A light robot car needs tyres for smooth indoor floors, 60,000 a year. Each wheel carries 2 N and pushes with up to 2.5 N. The car steers by turning its two wheels at different speeds, even on the spot, so in each turn the tread twists where it stands on the floor. Both wheels sit on one axle line and a ball caster carries the car's front, so the tread isn't dragged sideways.

The outside must be 65 mm across, as that sets the car's height. The rim's seat is 53 mm across and 15.2 mm wide. A ridge stands 0.9 mm above it, over the middle 9.9 mm. The tyre is pulled on by hand and stays there without glue. On the car's side, a flat wall lies 11.2 mm from the wheel's middle plane.

Grip at only 2 N asks for a soft, high-friction material: natural rubber, pressed in a mould with two tread halves and a separate core, off which the tyre is stretched. Even so, a push of 2.5 N under a load of 2 N takes a friction coefficient of 2.5/2 = 1.25. Rubber on a dry, smooth floor gives about 1, so the wheel slips at about 2 N, a fifth short. For the full push each wheel must carry 2.5 N, with more of the car's load over the axle.

It holds by its own tension. Two beads, 2.5 mm wide and 51.8 mm across, stretch by 1.2/51.8 = 2.3 % onto the seat, one on each side of the ridge. Between them the tyre is hollow, 10 mm wide, so the tread is 2.8 mm thick in the middle and can give a little over the ridge.

The tyre is moulded 64 mm across, as it grows when it is fitted. Rubber keeps its volume, so on the rim the outside comes to about 2 × √(32² + 26.5² - 25.9²) = 65 mm. Moulded at 65 mm, it would grow to 66 mm, 1 mm too much.

The tread is crowned: 7 mm from the middle it lies 0.78 mm lower. On a hard floor the car then stands mainly on the middle of the tread, which eases turning on the spot. Grooves 0.9 mm deep run round at 2.8 mm each side, and each shoulder has 30 blocks with a shallow sipe. At 15 mm wide the tyre keeps 3.7 mm from the car's wall.

The model, in CadQuery:

```python
"""Tyre."""

from math import atan2, degrees, hypot, pi, sqrt
import cadquery as cq

TYRE_D, TYRE_W = 64, 15  # as moulded; on the rim the tyre grows to 65 across
TYRE_EDGE = 0.5
TYRE_WALL = 2.5
TYRE_GRIP = 1.2  # the beads are this much smaller than the rim, and stretch onto it
BLOCKS = 30
GROOVE_W, GROOVE_DEPTH, GROOVE_Z = 0.7, 1, 2.8
CROSS_W = 1
CENTRE_Z, CENTRE_W, CENTRE_DEPTH = 0.65, 0.6, 0.3  # two fine grooves beside the centre rib
BLOCK_R = 1
NOTCH_Z, NOTCH_SLANT = 1.4, 0.9
SIPE_L, SIPE_Z, SIPE_W, SIPE_DEPTH = 4.2, 3.9, 0.6, 0.55
RIM_D = 53


def both(x, y):
    return [(x, y), (x, -y)]


def tread_block(floor):
    """The grooves of one shoulder block, along and across the tread: a cross groove between rounded corners, its notch, and a U-shaped sipe."""
    start, out = -pi * TYRE_D / BLOCKS / 2, TYRE_W / 2 + 1

    x0, x1 = CROSS_W / 2, CROSS_W / 2 + BLOCK_R
    y0 = GROOVE_Z + GROOVE_W / 2 - 0.1
    y1 = y0 + BLOCK_R
    mid = BLOCK_R * (1 - sqrt(0.5))
    cross = (
        cq.Workplane(floor)
        .center(start, 0)
        .moveTo(-x1, GROOVE_Z)
        .lineTo(x1, GROOVE_Z)
        .lineTo(x1, y0)
        .threePointArc((x0 + mid, y0 + mid), (x0, y1))
        .lineTo(x0, out)
        .lineTo(-x0, out)
        .lineTo(-x0, y1)
        .threePointArc((-x0 - mid, y0 + mid), (-x1, y0))
        .close()
        .extrude(TYRE_WALL)
    )

    rise = NOTCH_Z + GROOVE_W / 2 - GROOVE_Z
    notch = (
        cq.Workplane(floor)
        .center(start + NOTCH_SLANT / 2, GROOVE_Z + rise / 2)
        .slot2D(hypot(NOTCH_SLANT, rise) + GROOVE_W, GROOVE_W, degrees(atan2(rise, NOTCH_SLANT)))
        .extrude(TYRE_WALL)
    )

    # the sipe is a rounded ring, whose far end lies beyond the side of the tyre
    def rounded(corner_r):
        return (
            cq.Workplane(floor)
            .center(0, out)
            .rect(SIPE_L - 2 * 0.9, 2 * (out - SIPE_Z - 0.9))
            .offset2D(corner_r)
            .extrude(TYRE_WALL)
        )

    sipe = rounded(0.9).cut(rounded(0.9 - SIPE_W))
    return cross.union(notch).union(sipe)


r, side, bead = TYRE_D / 2, TYRE_W / 2, (RIM_D - TYRE_GRIP) / 2
crown = side - TYRE_EDGE
shoulder = sqrt(r ** 2 - crown ** 2)  # the tread is crowned to the tyre's own radius
floor = cq.Plane(origin=(r - SIPE_DEPTH, 0, 0), xDir=(0, 1, 0), normal=(crown, 0, r - shoulder))

block = tread_block(floor)
grooves = cq.Compound.makeCompound(block.solids().vals() + block.mirror("XY").solids().vals())

tyre = (
    cq.Workplane("XZ")
    .moveTo(shoulder, -crown)
    .threePointArc((r, 0), (shoulder, crown))
    .lineTo(shoulder - 2 * TYRE_EDGE, side)
    .lineTo(bead, side)
    .lineTo(bead, -side)
    .lineTo(shoulder - 2 * TYRE_EDGE, -side)
    .close()
    .revolve(360, (0, 0, 0), (0, 1, 0))
)
cavity = (
    cq.Workplane("XY")
    .circle(r - TYRE_WALL - 0.3)
    .extrude(TYRE_W / 2 - TYRE_WALL, both=True)
    .edges("%CIRCLE")
    .fillet(1.5)
)
tyre = tyre.cut(cavity)
for z, width, depth in ((GROOVE_Z, GROOVE_W, GROOVE_DEPTH), (CENTRE_Z, CENTRE_W, CENTRE_DEPTH)):
    rings = (
        cq.Workplane("XZ")
        .pushPoints(both(r, z))
        .rect(2 * depth, width)
        .revolve(360, (0, 0, 0), (0, 1, 0))
    )
    tyre = tyre.cut(rings)

tread = cq.Workplane("XY").polarArray(0, 0, 360, BLOCKS).eachpoint(lambda loc: grooves.moved(loc))
result = tyre.cut(tread)
```
